A cord stud stands on the outside of a thin plastic shell in a knee brace. This part backs it from the leg side.

The shell's wall is flat there, 1.15 mm thick, with a 9.1 mm hole. The stud's foot, 21 mm across, lies on the outer face, and its M4 thread is open toward you, 6.7 mm deep. The cord pulls sideways with up to 225 N, 3.9 mm above the wall's outer face. The plastic creeps, yet the stud must stay tight for years.

On the leg side, a self-adhesive ring, 22 mm outside and 13 mm inside, sticks to your part and holds a foam cup. Nothing sharp or proud may lie under that cup. Sweat gets in. Each product has four, so 8,000 a year.

If the screw squeezed the plastic, creep would loosen it. So a 9 mm spigot passes through the hole and meets the stud's foot: the screw clamps metal on metal. The spigot is 1.12 mm long, 0.03 mm less than the wall, which is therefore held snug but not crushed.

The cord tips the stud over the spigot's edge with 225 × 3.9 / 4.5 = 195 N, which a tightened M4 screw holds easily.

The plate is 24 mm across, so the 22 mm ring sticks on fully. It is 1.5 mm thick. With the spigot that makes 2.62 mm, enough for the 2.33 mm countersink of an M4 screw, whose head then lies flush. A plate 0.3 mm thinner would leave a knife edge at the hole.

It is turned from 6061 bar, countersunk in a second chucking, tumbled to blunt the edges, and anodised against sweat.

CAD program (CadQuery, mm):

```python
"""Stud plate. Its spigot meets the stud's foot, so that the screw clamps metal, and the wall only lies snug between them."""

import cadquery as cq

CUFF_WALL = 1.15
STUD_PLATE = (24, 9, 1.5)
STUD_GRIP = 0.03

STUD_BORE = 4.3
HEADS = {"ISO4762": {3: (5.5, 3, 2.5)}, "ISO10642": {3: (6.72, 1.86, 2), 4: (8.96, 2.48, 2.5)}, "ISO7380": {4: (7.6, 2.2, 2.5)}, "ISO7045": {2: (4, 1.6, 0)}, "TAPPING": {2.2: (4.2, 1.8, 0)}}

(across, spigot, t), top = STUD_PLATE, CUFF_WALL - STUD_GRIP

result = (
    cq.Workplane("XY")
    .circle(across / 2)
    .extrude(-t)
    .faces(">Z")
    .workplane()
    .circle(spigot / 2)
    .extrude(top)
    .faces("<Z")
    .workplane()
    .cskHole(STUD_BORE, HEADS["ISO10642"][4][0], 90)
)
```
